- 4,500 a year: three on each compressor, one below a filter mat and one at each side.
- Job: they hold a washable foam mat over the air inlet, on the outside of a flat sheet steel panel. The mat is lifted out upward by hand every week, without tools.
- Mat: 360 mm wide, 620 high, 10 thick, 70 g.
- Inlet slots: they begin 15 mm inside the mat's edges at both sides and at the bottom, and must stay open.
- At least 35 mm of flat panel is free outside the mat at the sides and below.
- Load: the mat's weight and the pull of a hand. While the machine runs, the air draws the mat on to the panel.
- Wood dust, and water from the washed mat.

The mat must stay flat on its grille and still lift out by hand. A Z-shaped strip does this with two bends. It is laser cut from 1 mm DC01, since it carries only 70 g and a light pull, and is coated with the panel.

- **Web:** it leaves 10 mm between panel and lip, the thickness of the mat. Foam gives way, so it slides in without play and does not rattle.
- **Lip:** it reaches 12 mm over the mat's edge. The slots begin at 15 mm, so 3 mm remains and no inlet area is lost.
- **Foot:** 16 mm wide and turned outward, away from the slots, with room for spot welds.
- **Length:** 320 mm. This fits under the 360 mm wide mat, and the same strip guides the middle half of each side. The suction holds the rest, so one part serves all three places.

The model, in build123d:

```python
"""Prefilter guide. A Z strip that a filter mat slides behind; it lies on z = 0 and reaches over toward +y."""

import math
from build123d import *

X, Y, Z = Vector(1, 0, 0), Vector(0, 1, 0), Vector(0, 0, 1)
SHEET = 1.5
MAT = 10
GUIDE_T = 1
GUIDE_FOOT = 16
GUIDE_LIP = 12
PREFILTER_GUIDE = 320


def across(axis, at):
    """The sketch plane square to an axis: y, z for "x"; x, z for "y"; x, y for "z"."""
    return {"x": Plane.YZ.offset(at), "y": Plane.XZ.offset(-at), "z": Plane.XY.offset(at)}[axis]


def pull(sketch, axis, start, end, mode=Mode.ADD, taper=0):
    """Extrudes a flat sketch along an axis."""
    way = {"x": X, "y": Y, "z": Z}[axis] * math.copysign(1, end - start)
    extrude(across(axis, start) * sketch, abs(end - start), dir=way, taper=taper, mode=mode)


def outline(points, r=0):
    with BuildSketch() as shape:
        with BuildLine():
            Polyline(*points, close=True)
        make_face()
        if r:
            fillet(shape.vertices(), r)
    return shape.sketch


def fold_section(path, t):
    """The section of a folded sheet: the metal lies left of the path, and each bend has an inside radius of t."""
    points = [Vector(*p) for p in path]
    ways = [(b - a).normalized() for a, b in zip(points, points[1:])]
    lefts = [Vector(-w.Y, w.X) for w in ways]
    mitres = [lefts[0], *((a + b) / (1 + a.dot(b)) for a, b in zip(lefts, lefts[1:])), lefts[-1]]
    others = [p + m * t for p, m in zip(points, mitres)]
    with BuildSketch() as shape:
        add(outline(points + others[::-1]))
        for k in range(1, len(points) - 1):
            outer, inner = (points[k], others[k]) if ways[k - 1].cross(ways[k]).Z > 0 else (others[k], points[k])
            fillet(shape.vertices().sort_by_distance(inner)[0], t)
            fillet(shape.vertices().sort_by_distance(outer)[0], 2 * t)
    return shape.sketch


def fold(path, axis, start, end, t=SHEET):
    pull(fold_section(path, t), axis, start, end)


length = PREFILTER_GUIDE

with BuildPart() as guide:
    fold([(-GUIDE_FOOT, 0), (0, 0), (0, MAT), (GUIDE_LIP, MAT)], "x", -length / 2, length / 2, GUIDE_T)

result = guide.part
```
